A truck's steered drive unit hangs under a deck that lies on two webs. Datum: the steering axis; x right, y towards the forks, angles from x.

- Webs: 20 mm thick, at x ±205, M10 threads at y -140, 25 and 190.
- Slewing ring below: 272 mm locating land, eight M8 threads on 256 mm. Its inner screw heads sweep 213 mm and rise into the deck.
- Steering motor at radius 168, 135°, its pinion meshing with the unit's ring gear; encoder at -135°. Both have 56 mm spigots; M6 screws, four on 100 mm and two on 80 mm.
- At radius 168: M12 x 1 switches at 0 and ±96°, 16 mm stop pins at ±105°.
- Two M8 panel stays at x ±172, y -175.

Load: 6.2 kN upward, 3.7 kN sideways at the floor, 351 mm below. Room: x ±230, y -217 to 290. 100 a year.

Gear mesh is the hard requirement: motor and encoder pinions must sit 168 mm from the slewing ring's centre. A laser can't hold that. The 20 mm S235 plate is laser-cut and drilled in a jig, then the ring's 272 mm recess and both 56 mm seats are bored in one set-up. The recess is 3 mm deep, which centres the ring and leaves 17 mm of plate.

The middle hole is 222 mm and clears the turning screw heads by 4.5 mm all round.

Strength comes easily. Half the lift plus the sideways moment puts about 6.3 kN on one web, 87 mm from the ring's nearest screws: 550 N m. Through both seats, the recess and the screw holes the plate still has about 16,400 mm³, so it sees 34 MPa.

The stop pins are pressed into reamed 15.97 mm seats. At 446 x 420 mm the plate overhangs each web by 8 mm and stays within the room.

CAD program (build123d, mm):

```python
"""Drive deck."""

import math
from build123d import *

CLEAR = {3: 3.4, 4: 4.5, 5: 5.5, 6: 6.6, 8: 9, 10: 11, 12: 13.5, 16: 17.5}  # ISO 273 clearance holes
SIDES = (-1, 1)
PRESS_FIT = 0.03
WEB_X = 195
WEB_T = 20
BAY_X = WEB_X + WEB_T
PANEL_SCREWS = [(-172, 602), (172, 602)]
STAY_FOOT_Y = 45
STEER_Y = 220
STEER_M = 2
STEER_TEETH = 24
RING_TEETH = 144
STEER_ANGLE = 135
STEER_R, STEER_PILOT = STEER_M * (STEER_TEETH + RING_TEETH) / 2, 56  # the pinion passes through the motor's seat
SLEW_STEP = 3
SLEW_PILOT = 272  # the outer ring's land sits in a recess, bored in one set-up with the steering motor's seat
DECK_T = 20
DECK_Y = (-200, 220)
DECK_HOLE = 222
DECK_SCREWS = [(s * (WEB_X + WEB_T / 2), y) for s in SIDES for y in (-140, 25, 190)]
SWITCH_ANGLE = 96  # the limit switches see the edge of a stop pin on the turning drive unit 3 to 5 degrees earlier, just past its steering range of 90 degrees each way
STOP_ANGLE = 105
STOP_D = 16
STOP_SEAT = STOP_D - PRESS_FIT


def polar(r, angle, about=(0, 0)):
    return about[0] + r * math.cos(math.radians(angle)), about[1] + r * math.sin(math.radians(angle))


def bolt_circle(d, count, start=0):
    return [polar(d / 2, start + 360 * k / count) for k in range(count)]


SLEW_OUTER = bolt_circle(256, 8, 22.5)
STEER_AT = polar(STEER_R, STEER_ANGLE)
STEER_SCREWS = [polar(50, 90 * k, STEER_AT) for k in range(4)]
ANGLE_AT, ANGLE_SCREWS = polar(STEER_R, -STEER_ANGLE), bolt_circle(80, 2, STEER_ANGLE)
STEER_SENSORS, STEER_STOPS = [polar(STEER_R, a) for a in (-SWITCH_ANGLE, 0, SWITCH_ANGLE)], [polar(STEER_R, s * STOP_ANGLE) for s in SIDES]


def outline(corners):
    """A sketch through corners (u, v) or (u, v, radius)."""
    with BuildSketch(mode=Mode.PRIVATE) as sketch:
        points = [c[:2] for c in corners]
        clockwise = sum(a[0] * b[1] - a[1] * b[0] for a, b in zip(points, points[1:] + points[:1])) < 0
        Polygon(*(points[::-1] if clockwise else points), align=None)
        for u, v, r in (c for c in corners if len(c) == 3 and c[2]):
            fillet(sketch.vertices().sort_by_distance((u, v, 0))[0], r)
    return sketch.sketch


def box_corners(u0, u1, v0, v1, r=0):
    return [(u0, v0, r), (u1, v0, r), (u1, v1, r), (u0, v1, r)]


def barrel(d, z0, z1, spots=((0, 0),), plane=Plane.XY, mode=Mode.ADD):
    with Locations(*[plane.location * Pos(u, v, (z0 + z1) / 2) for u, v in spots]):
        Cylinder(d / 2, abs(z1 - z0), mode=mode)


def holes(d, spots=((0, 0),), z0=-60, z1=60, plane=Plane.XY):
    barrel(d, z0, z1, spots, plane, Mode.SUBTRACT)


def shifted(spots, at):
    return [(u + at[0], v + at[1]) for u, v in spots]


recess = True

with BuildPart() as plate:
    extrude(outline(box_corners(-BAY_X - 8, BAY_X + 8, *DECK_Y, 10)), DECK_T)
    holes(DECK_HOLE)
    if recess:
        holes(SLEW_PILOT, z1=SLEW_STEP)
    holes(STEER_PILOT, [STEER_AT, ANGLE_AT])
    holes(CLEAR[10], DECK_SCREWS)
    holes(CLEAR[8], SLEW_OUTER)
    holes(6, [*STEER_SCREWS, *shifted(ANGLE_SCREWS, ANGLE_AT)])
    holes(12, STEER_SENSORS)
    holes(STOP_SEAT, STEER_STOPS)
    holes(8, [(x, STAY_FOOT_Y - STEER_Y) for x, _ in PANEL_SCREWS])

result = plate.part
```
